We need the top plate of a spraying drone's frame, 100 a year. It ties four arm roots together, 50 mm above a floor plate.

From the centre, y pointing aft:
- Root blocks lie on the 45° diagonals, 44 wide, ending 234 out. Their M4 screws are at 189 and 227, 17 to either side.
- M3 screws for other parts: (±145, ±58) and (±40, ±140), into posts that stand on the floor plate, (±144.6, ±66), (±72, -8), (±72, 92), (±104, -49), (±104, -19).
- Tapping screws 2.9 for other parts: (±108, ±172), (±66, ±148).
- Two upright walls, 1 thick, end in tabs 16 long at (±151.5, ±58).

Each root pushes or pulls along its diagonal with up to 1.2 kN. A circuit board 150 × 184 lies centred below and must be reachable with the plate fitted. A camera lead rises near (0, -134), and the aerial leads and a kill-switch lead pass near (0, 117). A hood's foam seal, 5.5 wide, rests on the rim, out to x = ±161 and y = ±159. Keep it light.

The load lies in the plane of the plate, so a thin flat sheet will do, as long as it doesn't buckle under push. I cut it by laser from 1.5 mm 7075-T6 and anodise it. All holes and openings come from one cut, and their positions agree without a jig.

An ear covers each root, and on one side it runs on to the outermost tapping screw. Its tip is as wide as the root block. Across the two M4 holes there, 44 - 2 × 4.5 = 35 mm remain, so 1,200 N / (35 × 1.5) gives 23 MPa. A broad rim can pass the load from root to root, so much of the middle can go.

Under push, each side of the rim carries 1,200 / √2 = 850 N, which is 850 / (99 × 1.5) = 5.7 MPa beside the rear window. From the posts at x = ±145 to the edge of that window, 83 mm stand free. With π²E / (12 (1 - ν²)) = 66,200 MPa, and the line of the posts held all along, this strip buckles at 0.43 × 66,200 × (1.5 / 83)² = 9.3 MPa. Two posts a side hold it less well than that, so the first frame gets a trial before more plates are cut. A plain push on the roots would go partly into the floor plate. Instead the frame is held down by its floor plate, and all four arms are lifted at the motors, 679 mm from the centre, with 130 N each. About the middle of the M4 screws, 208 out, that gives 130 × (679 - 208) / 50 = 1,200 N of push on this plate from each root, and the window edges must stay flat.

Two windows, 150 × 76 and 124 × 84, open the way to the board and save mass. A 20 mm strip between them ties the sides together and leaves metal for the screws at (±72, -8). Their corners have a 14 mm radius to keep stress low. A 30 × 20 window passes the camera lead, and one of 56 × 30 the leads at the rear.

Holes for M3 and tapping screws are 3.4 and M4 holes 4.5, and the wall slots are 0.5 wider than the tabs, which lets the frame settle before it is tightened.

CAD program (FreeCAD, mm):

```python
"""Upper plate."""

import FreeCAD as App
import Part
from FreeCAD import Vector
from math import radians, sin, tan

CLEAR = {2: 2.4, 3: 3.4, 4: 4.5, 5: 5.5, 6: 6.6}
ARM_Z, FRAME_H, PLATE_T = 532.5, 50, 1.5
CEILING_Z = ARM_Z + FRAME_H / 2
TOP_Z = CEILING_Z + PLATE_T
BODY_X, BODY_Y = 161, 160
BELLY_Z, BELLY_T = 410, 2
KEEL_Z = BELLY_Z - BELLY_T
STANDOFF_SPOTS = [(sx * x, sy * y) for x, y in ((145, 58), (40, 140)) for sx in (-1, 1) for sy in (-1, 1)]
WALL_X = 151
WALL_T = 1
WALL_TAB = 16
WALL_TAB_Y = 58
ARM_ANGLES = (225, 315, 45, 135)
ROOT_U = 234
ROOT_W = 44
ROOT_SPOTS = [(x, y) for x in (-45, -7) for y in (-17, 17)]
SOCKET_U = 226
HOUSING_EDGE = [(179, 22), (SOCKET_U, 22), (SOCKET_U, 45), (179, 55)]
HOUSING_SPOT = (198, 45.5)
SEAL_T = 1.5
CANOPY_T = 1.5
CANOPY_X = 160
DRAFT = 4
LUG_Y = 66
LUG_W = 18
PANEL_TAB = (66, 12)
DECK_Y = 42
DAMPER_SPOTS = [(x, y) for x in (-72, 72) for y in (-50, 50)]
REGULATOR_X = 104
REGULATOR_Y = -34
REGULATOR_PITCH = 30


def spot(place, x=0, y=0, z=0):
    p = place.multVec(Vector(x, y, z))
    return [round(v, 3) for v in (p.x, p.y, p.z)]


def turned(angle, axis=Vector(0, 0, 1)):
    return App.Placement(Vector(0, 0, 0), App.Rotation(axis, angle))


def moved(x, y, z):
    return App.Placement(Vector(x, y, z), App.Rotation())


LUG_FOOT = (4 - LUG_W, 0, 0)
ARMS = [moved(0, 0, ARM_Z) * turned(a) for a in ARM_ANGLES]
ROOTS = [arm * turned(180 * (k % 2), Vector(1, 0, 0)) for k, arm in enumerate(ARMS)]  # +y is the side where the ear runs on to the outermost screw
SIDES = ((-1, turned(180)), (1, turned(0)))
LUGS = [moved(s * (CANOPY_X - CANOPY_T + SEAL_T * tan(radians(DRAFT))), e * LUG_Y, TOP_Z) * turn for s, turn in SIDES for e in (-1, 1)]
NOSE, TAIL = moved(0, -BODY_Y, KEEL_Z), turned(180) * moved(0, -BODY_Y, KEEL_Z)
REGULATORS = [moved(s * REGULATOR_X, REGULATOR_Y, TOP_Z) for s in (-1, 1)]
BRACKET_SPOTS = [spot(arm, ROOT_U + x, y)[:2] for arm in ARMS for x, y in ROOT_SPOTS]
HOUSING_SPOTS = [spot(root, *HOUSING_SPOT)[:2] for root in ROOTS]
PANEL_SPOTS = [spot(panel, s * PANEL_TAB[0], PANEL_TAB[1])[:2] for panel in (NOSE, TAIL) for s in (-1, 1)]
LUG_SPOTS = [spot(lug, *LUG_FOOT)[:2] for lug in LUGS]
DECK_SPOTS = [(x, DECK_Y + y) for x, y in DAMPER_SPOTS]
REGULATOR_SPOTS = [spot(place, 0, e * REGULATOR_PITCH / 2)[:2] for place in REGULATORS for e in (-1, 1)]


def pierced(plate, spots, d):
    return plate.cut([Part.makeCylinder(d / 2, PLATE_T + 2, Vector(x, y, -1)) for x, y in spots])


def windows(plate, spots, w, h, r=6):
    cutters = []
    for x, y in spots:
        corners = [(x - w / 2, y - h / 2), (x + w / 2, y - h / 2), (x + w / 2, y + h / 2), (x - w / 2, y + h / 2)]
        cutter = outline(corners, r).extrude(Vector(0, 0, PLATE_T + 2))
        cutters.append(cutter.translated(Vector(0, 0, -1)))
    return plate.cut(cutters)


def outline(points, radius):
    """A face through the points, with all corners rounded."""
    points = [Vector(x, y, 0) for x, y in points]
    arcs = []
    for k, corner in enumerate(points):
        back = (points[k - 1] - corner).normalize()
        ahead = (points[(k + 1) % len(points)] - corner).normalize()
        inward = (back + ahead).normalize()
        half = back.getAngle(ahead) / 2
        reach = radius / tan(half)
        middle = corner + inward * (radius / sin(half) - radius)
        arcs.append((corner + back * reach, middle, corner + ahead * reach))
    edges = []
    for k, (start, middle, end) in enumerate(arcs):
        edges.append(Part.Arc(start, middle, end).toShape())
        edges.append(Part.LineSegment(end, arcs[(k + 1) % len(arcs)][0]).toShape())
    return Part.Face(Part.Wire(edges))


def main_plate():
    """What the upper and lower plates share: ears over the arm roots, screw holes and the slots of the side walls."""
    side, (u, v) = ROOT_W / 2, HOUSING_EDGE[3]
    ear = [(BODY_X * 2 ** 0.5 - side, -side), (ROOT_U, -side), (ROOT_U, side), *HOUSING_EDGE[1:], (u, BODY_Y * 2 ** 0.5 - u)]
    points = [spot(root, *p)[:2] for k, root in enumerate(ROOTS) for p in (ear[::-1] if k % 2 else ear)]
    plate = outline(points, 2).extrude(Vector(0, 0, PLATE_T))
    plate = pierced(plate, BRACKET_SPOTS, CLEAR[4])
    plate = pierced(plate, STANDOFF_SPOTS + HOUSING_SPOTS, CLEAR[3])
    w, h = WALL_T + 0.5, WALL_TAB + 0.4
    slots = [
        Part.makeBox(w, h, PLATE_T + 2, Vector(sx * (WALL_X + WALL_T / 2) - w / 2, sy * WALL_TAB_Y - h / 2, -1))
        for sx in (-1, 1) for sy in (-1, 1)
    ]
    return plate.cut(slots)


part = main_plate()
part = pierced(part, PANEL_SPOTS + LUG_SPOTS + DECK_SPOTS + REGULATOR_SPOTS, CLEAR[3])
part = windows(part, [(0, -58)], 150, 76, 14)  # access to the board
part = windows(part, [(0, 42)], 124, 84, 14)
part = windows(part, [(0, -134)], 30, 20)  # camera lead
part = windows(part, [(0, 117)], 56, 30, 10)

result = part
Part.show(result)
```
